This level floor, one for each of 1,000 robots a year, separates wet equipment from the electronics below and carries about 10 kg, or 300 N in a 3 g shock. With x forward from its centre, it rests on four 19 mm posts at (±100, ±128), whose 10 mm spigots rise 3 mm and whose M8 studs take columns that clamp it; M5 screws hold a shelf at (±60, ±123) and shell supports at (±70, ±161), 22 mm cable sleeves pass at (-124, ±114), a 24 mm drain passes at (20, 72), and the surrounding shell is an oval of 523 x 483 mm inside. Five 11 mm thick sensors stand at (224, 0), (±174, 130) and (±174, -130), the last four turned 25 degrees outward from the x axis, and look outward and down, 38 degrees from vertical, from 21 mm above it; each bracket has two M4 screws 16 mm apart along the view, 20.5 mm beside it, outward at the corners and to the left at the nose.

Everything here screws down from above, and nobody can reach a nut underneath once the electronics are in. So the plate must be thick enough to thread. At 4.76 mm it gives an M5 screw about six turns and an M4 nearly seven, and the posts' 3 mm spigots stay below its top face, so the columns clamp the plate and not the spigots.

I cut it by laser from S235, then drill and tap it, and powder-coat it against spilt disinfectant. A flat plate needs no tool.

The outline is an oval of 520 x 480 mm, 1.5 mm inside the shell all round. The post holes are 10.3 mm, which lets all four spigots enter together.

Each sensor looks through an 11 mm slot that starts under it and runs out through the rim. The middle of the beam crosses the plate's thickness 16 to 20 mm from the slot's inner end, well inside the slot.

The part in build123d (millimetres):

```python
"""Platform."""

import math
from build123d import *

CUT = Mode.SUBTRACT


def polar(radius, angle, x=0, y=0):
    return x + radius * math.cos(math.radians(angle)), y + radius * math.sin(math.radians(angle))


def four(dx, dy, x=0, y=0):
    """The corners of a rectangular pattern about (x, y)."""
    return [(x + i * dx, y + j * dy) for i, j in ((1, 1), (1, -1), (-1, 1), (-1, -1))]


PLATFORM_T = 4.76
END_R, END_X, SIDE_Y = 235, 30, 40
SIDE_R = END_R + math.hypot(END_X, SIDE_Y)
END_ANGLE = math.degrees(math.atan2(SIDE_Y, END_X))
BODY_WALL = 3.5
PLATFORM_Z = 303
PLATFORM_TOP = PLATFORM_Z + PLATFORM_T
POSTS = four(100, 128)
SPIGOT_D = 10
BUSHING_D = 22
TRUNKS = [(-124, 114), (-124, -114)]
CLIFF_X = 174
CLIFF_Y = 130
CLIFF_NOSE_X = 224
CLIFF_TURN = 25
CLIFF_T = 11
CLIFF_FOOT_HOLES = [(-8, 15), (8, 15)]
CLIFF_SIGHTS = [(Pos(CLIFF_NOSE_X, 0), 1), *((Rot(0, 0, turn) * Pos(CLIFF_X, side * CLIFF_Y) * Rot(0, 0, side * CLIFF_TURN), side) for turn in (0, 180) for side in (1, -1))]
CLIFF_PLACES = [sight * Rot(0, 0, 90 - 90 * side) * Pos(0, CLIFF_T / 2, PLATFORM_TOP) for sight, side in CLIFF_SIGHTS]
CLIFF_SCREWS = [tuple((place * Pos(*p)).position)[:2] for place in CLIFF_PLACES for p in CLIFF_FOOT_HOLES]
FOG_SHELF_SCREWS, STAY_SCREWS = four(60, 123), four(70, 161)
DRAIN_AT = (20, 72)
OUTLET_D = 24


def rod(d, z0, z1, at=((0, 0),), mode=Mode.ADD):
    """Upright cylinders from z0 to z1."""
    with Locations(*[(x, y, (z0 + z1) / 2) for x, y in at]):
        Cylinder(d / 2, abs(z1 - z0), mode=mode)


def bore(d, z0, z1, at=((0, 0),)):
    rod(d, z0, z1, at, CUT)


def arc(radius, a, b, x, y):
    return Edge.make_three_point_arc(*[polar(radius, angle, x, y) for angle in (a, (a + b) / 2, b)])


def oval(inset=0, z=0, x=0):
    side, end, a = SIDE_R - inset, END_R - inset, END_ANGLE
    edges = [arc(end, -a, a, END_X, 0), arc(side, a, 180 - a, 0, -SIDE_Y), arc(end, 180 - a, 180 + a, -END_X, 0), arc(side, a - 180, -a, 0, SIDE_Y)]
    return Pos(x, 0, z) * Face(Wire(edges))


PLATFORM_THREADS = {5: FOG_SHELF_SCREWS + STAY_SCREWS, 4: CLIFF_SCREWS}

with BuildPart() as platform:
    with BuildSketch():
        add(oval(BODY_WALL + 1.5))
        with Locations(*[sight * Pos(30, 0) for sight, side in CLIFF_SIGHTS]):
            RectangleRounded(60, CLIFF_T, 3, mode=CUT)
    extrude(amount=PLATFORM_T)
    bore(SPIGOT_D + 0.3, 0, PLATFORM_T, POSTS)
    bore(BUSHING_D, 0, PLATFORM_T, TRUNKS)
    bore(OUTLET_D + 1, 0, PLATFORM_T, [DRAIN_AT])
    for d, places in PLATFORM_THREADS.items():
        bore(d, 0, PLATFORM_T, places)

result = platform.part
```
